- Screen under three air openings on the left of a mower's hood; it keeps chaff out of the engine bay.
- The hood is 1.2 mm steel. It is flat for the first 20 mm from its rear edge, then curves with an outer radius of 1040 mm.
- Opening corners in mm, from the machine's middle / along the hood from its rear edge:
  - 405/26, 206/146, 205/205, 405/107
  - 339/196, 195/268, 193/326, 335/259
  - 291/344, 175/398, 172/460, 287/392
- It is fixed to the hood's inside. A neighbouring screen ends 125 mm from the middle.
- Stop anything thicker than 3 mm; leave at least 40% of each opening free.
- Rain, dust, vibration; 300 a year.

Woven mesh would need a frame to hold its edges. I cut the screen from 1 mm DC01 instead, so its plain border can be spot-welded to the hood, and roll it to the hood's inner radius.

The slots are 2.5 mm wide, 5 mm apart, and run fore and aft. They lie only under the openings and stop 2 mm short of their edges. About 45% of each opening stays free. The longest slot is under 80 mm, which keeps the 2.5 mm bars between them short.

One sheet covers all three openings, from 160 to 417 mm off the middle. It overlaps them by 12 mm, except at the rear. There it starts 21 mm from the hood's edge, just inside the curve, so that it has a single radius.

The openings step inward toward the front, so I cut the unused outer front corner away.

The part in CadQuery (millimetres):

```python
"""Left mesh. x runs left from the machine's middle, y rearward, z up; the top of the hood's rear edge lies at y = -130, z = 560."""

from math import cos, sin
import cadquery as cq

PANEL_T = 1.2
BODY_TOP = 560
SEAM_Y = -130
HOOD_R = 1040
HOOD_FLAT = 20
SIDE_VENTS = (((405, 26), (206, 146), (205, 205), (405, 107)), ((339, 196), (195, 268), (193, 326), (335, 259)), ((291, 344), (175, 398), (172, 460), (287, 392)))
MESH_T = 1
MESH_SLOT = 2.5
MESH_PITCH = 5
MESH_LAP = 12


def rim(s, depth=0):
    """The (y, z) point at s from the hood's rear edge, depth below its surface."""
    fall = (s - HOOD_FLAT) / HOOD_R
    radius = HOOD_R - depth
    return SEAM_Y - HOOD_FLAT - radius * sin(fall), BODY_TOP - HOOD_R + radius * cos(fall)


def on_hood(s):
    """The plane that touches the hood at s from its rear edge; its y points rearward."""
    fall = (s - HOOD_FLAT) / HOOD_R
    return cq.Plane(origin=(0, *rim(s)), xDir=(1, 0, 0), normal=(0, -sin(fall), cos(fall)))


def mesh_span():
    """Where a mesh begins and ends: across, then along the hood."""
    xs, ways = zip(*(p for vent in SIDE_VENTS for p in vent))
    return min(xs) - MESH_LAP, max(xs) + MESH_LAP, max(min(ways) - MESH_LAP, HOOD_FLAT + 1), max(ways) + MESH_LAP


def mesh():
    """A finely slotted sheet, rolled to lie under three vents."""
    right, left, start, end = mesh_span()
    middle = (start + end) / 2
    top, bottom = PANEL_T, PANEL_T + MESH_T
    sheet = (
        cq.Workplane("YZ", origin=(right, 0, 0))
        .moveTo(*rim(start, top))
        .threePointArc(rim(middle, top), rim(end, top))
        .lineTo(*rim(end, bottom))
        .threePointArc(rim(middle, bottom), rim(start, bottom))
        .close()
        .extrude(left - right)
    )

    # the outer front corner follows the vents
    middle = (125 + end + 1) / 2
    corner = (
        cq.Workplane(on_hood(middle))
        .polyline([(left + 1, middle - 125), (left - 112, middle - end - 1), (left + 1, middle - end - 1)])
        .close()
        .extrude(40, both=True)
    )

    slots = cq.Workplane()
    for (x0, a0), (x1, a1), (x2, b1), (x3, b0) in SIDE_VENTS:
        count = int((min(abs(x1 - x0), abs(x2 - x3)) - 6) / MESH_PITCH)
        for k in range(count + 1):
            x = (x0 + x1 + x2 + x3) / 4 + (k - count / 2) * MESH_PITCH
            a, b = a0 + (a1 - a0) * (x - x0) / (x1 - x0) + 2, b0 + (b1 - b0) * (x - x3) / (x2 - x3) - 2
            slots.add(cq.Workplane(on_hood((a + b) / 2)).center(x, 0).rect(MESH_SLOT, b - a).extrude(-6))
    return sheet.cut(corner).cut(slots)


result = mesh()
```
